This piece holds the right end of a welding positioner's tilting cradle and its hand tilt reducer. Datum: the tilt axis at the piece's inner face; y rearward, z up.

- Bearing flange, outside: spigot 56 mm, 4 deep, four 5.5 mm holes on a 68 circle at 45°.
- Reducer, outside, at y 100.3, z −90.3: spigot 60, four M6 threads on a 75 circle, first at 66° from +y. Its 55 mm pinion meshes inside with a sector on the tilt axis; centres 135.
- Two tie bars, M8 threads, at y 79 and 185, z −198.
- Foot below: 40 mm square tube, top at z −231, y −104 to 237.

The sector turns 6 mm inside the inner face. The turntable sweeps 75 mm from the axis, above and in front. The handwheel's 32 mm hub crosses the rear edge, its axis 41 mm out.

Loads: 2.5 kN at the bearing, 1.4 kN at the pinion. Spatter; 300 a year.

Two bores decide this piece: the gear centres are only as good as their spacing. I laser-cut the web from 4.76 mm S235, fold it, then bore 56.05 and 60.05 mm in one set-up. The 60 mm bore also lets the 55 mm pinion through, so the reducer goes on from outside with its pinion fitted.

The bearing's 2.5 kN on a 56 mm spigot 4 mm deep presses with 11 MPa, so plain plate will do. What thin plate lacks is sideways stiffness, so the front and rear edges are folded into 20 mm flanges. They turn outward because the sector leaves 6 mm inside, and 20 mm passes under the handwheel's hub.

Both long edges lean forward, from the foot to a head that ends 47 mm above the axis. The front flange reaches 52 mm in front of the axis, so it clears the turntable's sweep by about 23 mm. The bearing flange's M5 threads are cut in the web; tie and reducer screws pass through clearance holes.

The model, in FreeCAD:

```python
"""Right upright, drawn lying on its inner face. The origin is the brief's datum, but here x points to the rear, y up and z outward."""

import FreeCAD as App
import Part
from FreeCAD import Vector
from math import cos, radians, sin, sqrt, tan

Z = Vector(0, 0, 1)
PLATE = 4.76
MEDIUM = 7.94
CLEAR = {2.5: 2.9, 3: 3.4, 4: 4.5, 5: 5.5, 6: 6.6, 8: 9, 10: 11}
PIVOT_Z = 279
FOOT_W = 40
FOOT_TOP = MEDIUM + FOOT_W
UPRIGHT_FLANGE = 20
UPRIGHT_BEND_R = 5
UPRIGHT_TOP = 326
FRONT_FOOT_Y, FRONT_LEAN, FRONT_L, REAR_FOOT_Y, REAR_LEAN = 49, 22, 248, 216, 21  # where the two folds begin
TIES = [(79, 81), (185, 81)]
HOUSING_HUB_D = 56
HOUSING_PCD = 68
TILT_MODULE = 2.5
SECTOR_TEETH = 88
TILT_PINION_TEETH = 20
TILT_CENTRES, TILT_PINION_ANGLE = TILT_MODULE * (SECTOR_TEETH + TILT_PINION_TEETH) / 2, -42  # from +y toward +z
TILT_PINION_AT = (TILT_CENTRES * cos(radians(TILT_PINION_ANGLE)), PIVOT_Z + TILT_CENTRES * sin(radians(TILT_PINION_ANGLE)))
REDUCER_PILOT_D = 60
REDUCER_PCD = 75


def ring(diameter, count, first=0):
    return [(diameter / 2 * cos(a), diameter / 2 * sin(a)) for a in (radians(first + 360 * k / count) for k in range(count))]


def bore(diameter, start, end, at=(0, 0)):
    return Part.makeCylinder(diameter / 2, end - start, Vector(at[0], at[1], start))


def flange(start, end, thickness, radius, leg):
    """Folds a flange up from a sheet's edge; it lies to the right of the way from start to end."""
    start, end = Vector(*start, 0), Vector(*end, 0)
    edge, reach = end - start, radius + thickness
    right = edge.cross(Z).normalize()

    def point(x, z):
        return end + right * x + Z * z

    def bend(r):
        return Part.Arc(point(0, reach - r), point(r / sqrt(2), reach - r / sqrt(2)), point(r, reach)).toShape()

    section = Part.Wire([
        bend(reach),
        Part.makeLine(point(reach, reach), point(reach, leg)),
        Part.makeLine(point(reach, leg), point(radius, leg)),
        Part.makeLine(point(radius, leg), point(radius, reach)),
        bend(radius),
        Part.makeLine(point(0, thickness), point(0, 0)),
    ])
    return Part.Face(section).extrude(start - end)


REGISTER_D = REDUCER_PILOT_D + 0.05
UPRIGHT_BORES = [(0, 0, HOUSING_HUB_D + 0.05), (TILT_PINION_AT[0], TILT_PINION_AT[1] - PIVOT_Z, REGISTER_D)]
TILT_REDUCER_SCREWS = [(TILT_PINION_AT[0] + y, TILT_PINION_AT[1] + z) for y, z in ring(REDUCER_PCD, 4, 45 + REAR_LEAN)]


def upright_layout():
    """Web corners, the two fold lines (the flange lies to their right), cut holes and tapped holes, about the pivot."""
    front = lambda s: (FRONT_FOOT_Y - s * sin(radians(FRONT_LEAN)), FOOT_TOP + s * cos(radians(FRONT_LEAN)))
    rear_top = (REAR_FOOT_Y - (UPRIGHT_TOP - FOOT_TOP) * tan(radians(REAR_LEAN)), UPRIGHT_TOP)
    web = [front(0), (REAR_FOOT_Y, FOOT_TOP), rear_top, (-16, UPRIGHT_TOP), (-44, PIVOT_Z + 20), front(FRONT_L)]
    folds = [((REAR_FOOT_Y, FOOT_TOP), rear_top), (front(FRONT_L - 2), front(4.4))]
    cut = [(*tie, CLEAR[8]) for tie in TIES]
    cut += [(*spot, CLEAR[6]) for spot in TILT_REDUCER_SCREWS]
    own = lambda p: (p[0], p[1] - PIVOT_Z, *p[2:])
    screws = [(x, y, 5) for x, y in ring(HOUSING_PCD, 4, 45)]  # threads lie at their major diameter
    return [own(p) for p in web], [[own(p) for p in fold] for fold in folds], [own(p) for p in cut], screws


web, folds, cut, screws = upright_layout()

plate = Part.Face(Part.makePolygon([Vector(x, y, 0) for x, y in web + web[:1]])).extrude(Z * PLATE)

# round the two upper front corners
middles = [Vector(x, y, PLATE / 2) for x, y in web[3:5]]
plate = plate.makeFillet(12, [e for e in plate.Edges if any((e.CenterOfMass - m).Length < 0.001 for m in middles)])

flanges = [flange(start, end, PLATE, UPRIGHT_BEND_R, UPRIGHT_FLANGE) for start, end in folds]
plate = plate.multiFuse(flanges).removeSplitter()

result = plate.cut([bore(d, 0, PLATE, at=(x, y)) for x, y, d in cut + UPRIGHT_BORES + screws])
Part.show(result)
```
